To set the leg length of an exoskeleton by hand, the wearer's helper presses a lever that pulls a lock pin out of a sliding bar. Design that lever for the right leg, 40 a year. Its datum is the pivot, a shoulder screw 4 mm in diameter and 2.2 mm long under the head, standing on the link's outer face 3.5 mm behind its front edge. The pin works square to the front edge, 68 mm below the pivot and 12.85 mm in from the outer face. It has a 5 mm spigot, 4.5 mm long, that begins level with the edge, and it must withdraw by more than 3.5 mm. A 7 mm spring pushes forward with 25 N, 28 mm above the pivot and 10 mm in from the outer face, when its end stands 3 mm ahead of the front edge. The link itself takes the leg's 400 N from the pin.

Since the link carries the leg's load, the lever only has to move the pin and keep it pressed in. The spring gives 25 x 28 / 68 = 10 N at the pin.

The shape is an angle: a 2 mm plate on the link's outer face turns about the shoulder screw, and an 18 mm deep flange lies along the front edge, where a thumb finds it. Above the pivot the flange's inner face slopes away by 4 degrees, so the link itself stops the stroke. That lifts the pin by 68 x sin 4° = 4.7 mm, 1.2 mm more than it needs.

At the pin the flange is 4.5 mm thick, the full length of the spigot, which is bonded into a 5.03 mm hole. Between pivot and pin it thins to 2.3 mm to save weight. A 7.5 mm seat keeps the spring in place. It is milled from both sides in 7075, whose strength suits these thin sections; the pin's hole and the spring's seat take a third setting, from the flange's inner side.

The model, in CadQuery:

```python
"""Right lock lever. x runs down the link from its joint's axis, y forward and z outward; the pivot stands at x = 108, y = 19.5 on the link's outer face, z = -1."""

from math import radians, tan
import cadquery as cq

BOND = 0.03
FACE = -1
WIDE = 23
BAR_Z = -13.85
THIN_WALL = 2.3
LEVER_PIVOT, LEVER_SPRING, LOCK_AT, LEVER_LIFT, LEVER_OUT, LEVER_START, LEVER_END = (108, 19.5), 80, 176, 4, 27.5, 74, 185
LOCK_D = 5
SPRING_Z = -11
SPRING_SEATS = (12, 26)
SPRING_SEAT_D = 7.5


def slab(corners, z0, z1):
    """A polygon from z0 to z1; a corner may bring a radius of its own."""
    body = cq.Workplane("XY", origin=(0, 0, z0)).polyline([c[:2] for c in corners]).close().extrude(z1 - z0)
    for corner in corners:
        if len(corner) > 2:
            x, y, radius = corner
            body = body.edges(cq.selectors.NearestToPointSelector((x, y, (z0 + z1) / 2))).fillet(radius)
    return body


def make_right_lock_lever():
    rise = (LEVER_PIVOT[0] - LEVER_START) * tan(radians(LEVER_LIFT)) + 0.02
    waist = [(LEVER_PIVOT[0] + 3, WIDE), (LEVER_PIVOT[0] + 9, LEVER_OUT - THIN_WALL, 7), (LOCK_AT - 12, LEVER_OUT - THIN_WALL, 7), (LOCK_AT - 6, WIDE)]
    plate = slab([(68, LEVER_OUT, 1), (68, 24, 2), (84, 8, 4), (LEVER_END - 7, 8, 4), (LEVER_END, 15, 4), (LEVER_END, LEVER_OUT)], FACE + 0.1, FACE + 2.1)
    wall = slab([(LEVER_START, LEVER_OUT), (LEVER_START, WIDE + rise), (LEVER_PIVOT[0], WIDE), *waist, (LEVER_END, WIDE), (LEVER_END, LEVER_OUT)], -19, FACE + 0.1)
    pivot_hole = cq.Workplane("XY", origin=(*LEVER_PIVOT, FACE + 2.1)).circle(4.1 / 2).extrude(-2)
    lock_hole = cq.Workplane("XZ", origin=(LOCK_AT, LEVER_OUT, BAR_Z)).circle((LOCK_D + BOND) / 2).extrude(5)
    spring_seat = cq.Workplane("XZ", origin=(LEVER_SPRING, WIDE, SPRING_Z)).circle(SPRING_SEAT_D / 2).extrude(WIDE - SPRING_SEATS[1])
    return plate.union(wall).cut(pivot_hole).cut(lock_hole).cut(spring_seat)


result = make_right_lock_lever()
```
